Far from its motor, a 20 mm ball screw needs a support that keeps it on its axis and lets it grow when it warms. The screw is 1,058 mm long between bearings and may run 30 K warmer than its base.

- A 15 × 32 × 9 mm ball bearing is fixed on the screw's end, 11 to 20 mm from the end of the base. The screw's thread begins behind it.
- Trough: 68 mm wide, floor 31 mm below the axis, cover 40 mm above it. Over the first 12 mm from the base's end a bar hangs under the cover, 30.5 mm above the axis.
- In the floor, 13 mm from the base's end: M5 threads 25.5 mm each side of the axis and fixed 5 mm dowels 10 mm each side.
- An end plate closes the base; the next part along the trough starts 118 mm in.
- Load: about half the screw's 25 N, plus whirl at 1,800 rpm. No thrust.
- 120 a year.

Growth decides the bearing seat. Steel lengthens by 1,058 × 12 × 10⁻⁶ × 30 = 0.38 mm, so the seat is made 1 mm deeper than the ring needs, and the outer ring can slide. It is 32 mm across and 12 mm deep, and open toward the thread. The 28 mm bore behind it leaves a lip that covers the ring's edge.

Half that float would be too small. Growth would leave 0.5 − 0.38 = 0.12 mm for errors of length, and 0.1 mm each on the screw and on the base's dowel holes, over a metre apart, already make 0.2 mm. The ring could then meet the lip and jam the warm screw. With 1 mm of float, 1 − 0.38 − 0.2 = 0.42 mm stays free.

With no thrust to carry, 18 mm of length is enough, held by one row of two M5 screws. The heads are sunk in the top. The two dowels sit between the screws, under the bearing, and about 6 mm of metal remains above their holes.

The block is milled from 6061 bar, 66 mm wide and 52 mm high. At 120 a year a casting would save little, since the seat, the foot and the dowel holes need machining anyway. The dowel holes are reamed from a jig set in the bearing seat, which puts the screw in line without adjustment.

The model, in CadQuery:

```python
"""Idle block 20.

The origin lies on the screw's axis, in the block's face toward the thread, 22 mm from the base's end. y points up, and z toward the thread.
"""

import cadquery as cq

CLEAR = 5.5
HEAD_ROOM = 9.5
DOWEL_L = 16
DOWEL_SLIP = 5.03
REAM_STOCK = 0.2
LEAD_IN = 0.5
BEARING_W, TAIL_BEARING_D = 9, 32  # 7002 and 6002 bearings
TROUGH, BLOCK_HOLES = 68, 51
BASE_FLOOR = 10
SCREW_Z = 41
BLOCK_TOP, IDLE_X, IDLE_T, THREAD_START = 62, 4, 18, 20
IDLE_DOWELS = 20

foot, top = BASE_FLOOR - SCREW_Z, BLOCK_TOP - SCREW_Z


def ream(d, depth=DOWEL_L / 2 + 1):
    """Blind holes for dowels."""
    core = round(d - REAM_STOCK, 1)
    return (
        cq.Workplane("XY", origin=(0, foot, -IDLE_T / 2))
        .polyline([
            (0, 0),
            (d / 2, 0),
            (d / 2, depth),
            (core / 2, depth),
            (core / 2, depth + 0.5),
            (0, depth + 0.5 + 0.3 * core),
        ])
        .close()
        .revolve(360, (0, 0, 0), (0, 1, 0))
    )


support = (
    cq.Workplane("XY", origin=(0, foot, -IDLE_T))
    .box(TROUGH - 2, top - foot, IDLE_T, centered=(True, False, False))
    .edges("|Z")
    .fillet(1)
)

# the ring floats by 1, for growth and errors of length
support = (
    support.copyWorkplane(cq.Workplane("XY"))
    .pushPoints([(0, 0)])
    .cboreHole(TAIL_BEARING_D - 4, TAIL_BEARING_D, IDLE_X + IDLE_T - THREAD_START + BEARING_W + 1)
    .faces(">Z")
    .edges(cq.selectors.RadiusNthSelector(-1))
    .chamfer(LEAD_IN)
)

# Through holes that sink a cap screw's head 0.5 under the face.
support = (
    support.copyWorkplane(cq.Workplane("ZX", origin=(0, top, -IDLE_T / 2)))
    .pushPoints([(0, -BLOCK_HOLES / 2), (0, BLOCK_HOLES / 2)])
    .cboreHole(CLEAR, HEAD_ROOM, 5 + 0.5)
)

dowel_hole = ream(DOWEL_SLIP)
for x in (-IDLE_DOWELS / 2, IDLE_DOWELS / 2):
    support = support.cut(dowel_hole.translate((x, 0, 0)))

result = support
```
